- A hinged latch that draws a removable plate holder against its seat and holds it, also upside down. A finger lifts it 90 degrees to free the holder.
- Datum: the hinge axis, latch shut; x along the axis from its middle.
- Hinge: two fixed 3 mm pins, which reach in from blocks at x ±58 to ±51.
- To be hooked: a steel edge 20 mm in front of the axis, between 2.3 and 4.3 mm below it, straight from x -17 to 17. The next obstacle is 25 mm in front; the floor of the gap between them lies 4.3 mm below the axis. Screw heads, 4.8 mm wide, lie on the steel at x ±9.
- Two leaf springs lie 4 mm above the axis, at x ±22 to ±30. They press with 1.5 N each, and 10 N when lifted by a further 1.7 mm; they should hold it shut and upright.
- Room at the hinge: 6 mm behind the axis, 6.3 mm below.
- Two per instrument, 80 a year. Ethanol wipes.

The latch needs two stable positions 90 degrees apart, so its middle is a square bar, 8 x 8 mm, under the leaves. On a flat they press lightly; to turn it, a corner, rounded to 0.8 mm, must lift them by 5.3 - 4 = 1.3 mm, against 8 N each. The corners swing within 5.3 mm, inside the room behind and below.

Two prongs, 6 mm wide, reach forward at x 1.5 and 16.5, one on either side of a screw head. Each ends in a hook 3.5 mm thick, which fits the 5 mm gap in front of the edge, overlaps the steel by 1.7 mm and stays 0.3 mm above the gap's floor. The outer hook reaches past the end of the edge, and bears on 3.5 of its 6 mm. The hooks lie below the hinge, so as they come down they also move back, and pull the holder home.

Outside the leaves the bar is 6 x 6 mm and ends 0.1 mm short of each block. Bores of 3.05 mm, 8 mm deep, turn on the pins.

It is milled in one piece from 6061. Hard anodising, with the bores masked, protects the corners that rub on the leaves. On sharp corners the coat would chip, so the square bar's long edges have a radius of 0.8 mm, for a coat of 25 µm. Sharp corners would lift the leaves by 1.7 mm, against 10 N each; the 1.3 mm and 8 N of the round ones still give two stable positions.

CAD program (CadQuery, mm):

```python
"""Catch. Shut, with its hinge on x. The hooks lie below the hinge, so they draw the plate holder (the frame) home as they come down; two leaves on the square bar keep it shut or upright."""

import cadquery as cq

FRAME_BACK = 64
FRAME_BAR = 13
KEEPER_T = 2
RECEIVER_TOP = 8
RECEIVER_GAP = 58
CATCH_Y = 71
CATCH_BAR = 8
CATCH_EDGE = 0.8  # radius under the leaves, for a hard coat of 0.025
CATCH_HALF = 31
CATCH_BORE = 3.05
PRONGS, PRONG_W, HOOK_T = (1.5, 16.5), 6, 3.5
LEAF_PRELOAD = 0.3
CATCH_Z = RECEIVER_TOP + LEAF_PRELOAD - CATCH_BAR / 2

half, hook, under = CATCH_BAR / 2, FRAME_BACK - FRAME_BAR - CATCH_Y, KEEPER_T - CATCH_Z

part = (
    cq.Workplane("XY")
    .box(2 * CATCH_HALF, CATCH_BAR, CATCH_BAR)
    .edges("|X")
    .fillet(CATCH_EDGE)
    .union(cq.Workplane("XY").box(2 * RECEIVER_GAP - 0.2, CATCH_BAR - 2, CATCH_BAR - 2))
)

for x in PRONGS:
    prong = (
        cq.Workplane("YZ", origin=(x - PRONG_W / 2, 0, 0))
        .polyline([(0, under), (0, half), (hook - HOOK_T, half), (hook - HOOK_T, -half), (hook, -half), (hook, under)])
        .close()
        .extrude(PRONG_W)
    )
    part = part.union(prong)

for side in (-1, 1):
    bore = (
        cq.Workplane("YZ", origin=(side * RECEIVER_GAP, 0, 0))
        .circle(CATCH_BORE / 2)
        .extrude(-side * 8)
    )
    part = part.cut(bore)

result = part
```
